One of six jaws of a self-centring chuck, spaced at 60°. Depths are from the chuck's front face, radii from its axis.

The jaw slides in a 16 mm slot. Ribs on both walls, 5.5 to 11.5 mm deep, narrow it to 9.6 mm. Behind it turns a spiral with 6 mm pitch and 3.3 mm grooves, from depth 15.25 to 17.75, between radii 28 and 51.7. When the gripping nose is at radius 17, the grooves cross the jaw's centreline at 32.5, 38.5 and 44.5 mm. Their arcs are centred 1 mm to the anticlockwise side, seen from the front.

The six jaws must close on 5 mm bar and hold up to 55 mm outside, over at least 15 mm of length, and bores from 50 to 110 mm. Nothing may pass radius 82. Allow for 5 kN of grip. We need 400 a year of this one.

The jaw has to reach the centre beside five others, so its nose is a 60° wedge with a flat 2.3 mm wide. The noses meet at 2 mm radius, which closes on 4 mm.

Case-hardened 16MnCr5 gives hard ways and teeth. The jaw is milled from bar, hardened and ground. It is 46.5 mm long and stands 18 mm above the face. Two upper steps, 29.5 and 15 mm from the nose, hold bores; their convex faces have radii of 36 and 22 mm, smaller than the bores they meet.

Side grooves 6.02 mm high run on the ribs and take the tipping. The nose stands back 0.02 mm at its foot, so it lies parallel once the jaw tilts.

Seven teeth, 3.2 mm thick, start 3.5 mm from the nose. They are crescents: one flank suits the spiral's tightest turn, the other its widest. The wedge trims the first to about 6 mm wide, so it should not bear alone.

CAD program (FreeCAD, mm):

```python
"""Jaw 1.

x runs outward from the nose, z forward from the root of the teeth, which lies 15 mm deep in the chuck.
RIB_Z and JAW_Z count from the back of the chuck's body, 53.5 mm behind its front face.
"""

import math

import FreeCAD as App
import Part
from FreeCAD import Vector

JAWS = 6
JAW_ANGLE = 360 / JAWS
SLOT_W = 16
RIB_Z = 42
RIB_H = 6
HUB_D = 56
FIT, SIDE_PLAY = 0.02, 0.03  # play of the jaw on its ribs; between the slot's walls
MODULE = 1.88
WHEEL_TEETH = 55
HEEL = MODULE * WHEEL_TEETH / 2
PITCH = 6
SPIRAL_H = 2.5
STEP = PITCH / JAWS
JAW_Z, JAW_W, WAIST = 38.5, SLOT_W - SIDE_PLAY, 8.8
JAW_STEPS = [(46.5, 16.2, 50), (29.5, 23.5, 36), (15, 33, 22)]  # length, height, radius of the face
JAW_L, JAW_H = JAW_STEPS[0][0], JAW_STEPS[-1][1]
JAW_CORNER = 0.6
SHUT_R = 2
NOSE_TAPER = 0.02  # the nose stands back at its foot by as much as the tightened jaw tilts in its ways
JAW_TEETH, FIRST_TOOTH, JAW_TOOTH_W, JAW_TOOTH_H = 7, 3.5, 3.2, SPIRAL_H


def jaw_outline(length, radius, edge=JAW_CORNER):
    """One step of a jaw, seen from the front: wedge nose, flanks and a convex gripping face."""
    slope = math.tan(math.radians(JAW_ANGLE / 2))
    half = JAW_W / 2
    wedge, corner = half / slope - SHUT_R, length - radius + math.sqrt(radius**2 - half**2)
    # the gripping face ends where the chamfers of its corners begin
    angle = math.asin(half / radius) - edge / radius
    face_x, face_y = length - radius + radius * math.cos(angle), radius * math.sin(angle)
    lines = Part.makePolygon([
        Vector(face_x, face_y, 0),
        Vector(corner - edge, half, 0),
        Vector(wedge, half, 0),
        Vector(0, SHUT_R * slope, 0),
        Vector(0, -SHUT_R * slope, 0),
        Vector(wedge, -half, 0),
        Vector(corner - edge, -half, 0),
        Vector(face_x, -face_y, 0),
    ])
    arc = Part.Arc(Vector(face_x, -face_y, 0), Vector(length, 0, 0), Vector(face_x, face_y, 0))
    return Part.Face(Part.Wire(lines.Edges + [arc.toShape()]))


def jaw_teeth(number):
    """Where the teeth of this jaw lie: one sixth of a pitch further out than on the jaw before."""
    return [FIRST_TOOTH + (number - 1) * STEP + i * PITCH for i in range(JAW_TEETH)]


number = 1

outlines = [jaw_outline(length, radius) for length, _, radius in JAW_STEPS]

# a crescent that suits the tightest and the widest turn of the spiral
hub_r = HUB_D / 2
distance = HEEL - hub_r + JAW_TOOTH_W  # between the centres of the two arcs
tip = (HEEL**2 - hub_r**2 - distance**2) / (2 * distance)
tip_x, tip_y = JAW_TOOTH_W / 2 - hub_r + tip, math.sqrt(hub_r**2 - tip**2)
low, high = Vector(tip_x, STEP - tip_y, 0), Vector(tip_x, STEP + tip_y, 0)
front = Part.Arc(low, Vector(JAW_TOOTH_W / 2, STEP, 0), high)
back = Part.Arc(high, Vector(-JAW_TOOTH_W / 2, STEP, 0), low)
crescent = Part.Face(Part.Wire([front.toShape(), back.toShape()]))
tooth = crescent.extrude(Vector(0, 0, -JAW_TOOTH_H))

steps = [outline.extrude(Vector(0, 0, height)) for outline, (_, height, _) in zip(outlines, JAW_STEPS)]
foot = outlines[0].extrude(Vector(0, 0, -JAW_TOOTH_H))
teeth = [tooth.translated(Vector(x, 0, 0)).common(foot) for x in jaw_teeth(number)]
jaw = steps[0].multiFuse(steps[1:] + teeth).removeSplitter()

# grooves for the ribs
groove_z = RIB_Z - FIT / 2 - JAW_Z
for y in (WAIST / 2, -WAIST / 2 - JAW_W):
    jaw = jaw.cut(Part.makeBox(JAW_L, JAW_W, RIB_H + FIT, Vector(0, y, groove_z)))

# taper of the nose, from nothing at the top of the jaw
nose = Part.Face(Part.makePolygon([
    Vector(2 * NOSE_TAPER, -JAW_W, -JAW_H),
    Vector(-NOSE_TAPER, -JAW_W, 2 * JAW_H),
    Vector(-JAW_W, -JAW_W, 2 * JAW_H),
    Vector(-JAW_W, -JAW_W, -JAW_H),
    Vector(2 * NOSE_TAPER, -JAW_W, -JAW_H),
]))
jaw = jaw.cut(nose.extrude(Vector(0, 2 * JAW_W, 0)))

result = jaw.removeSplitter()
Part.show(result)
```
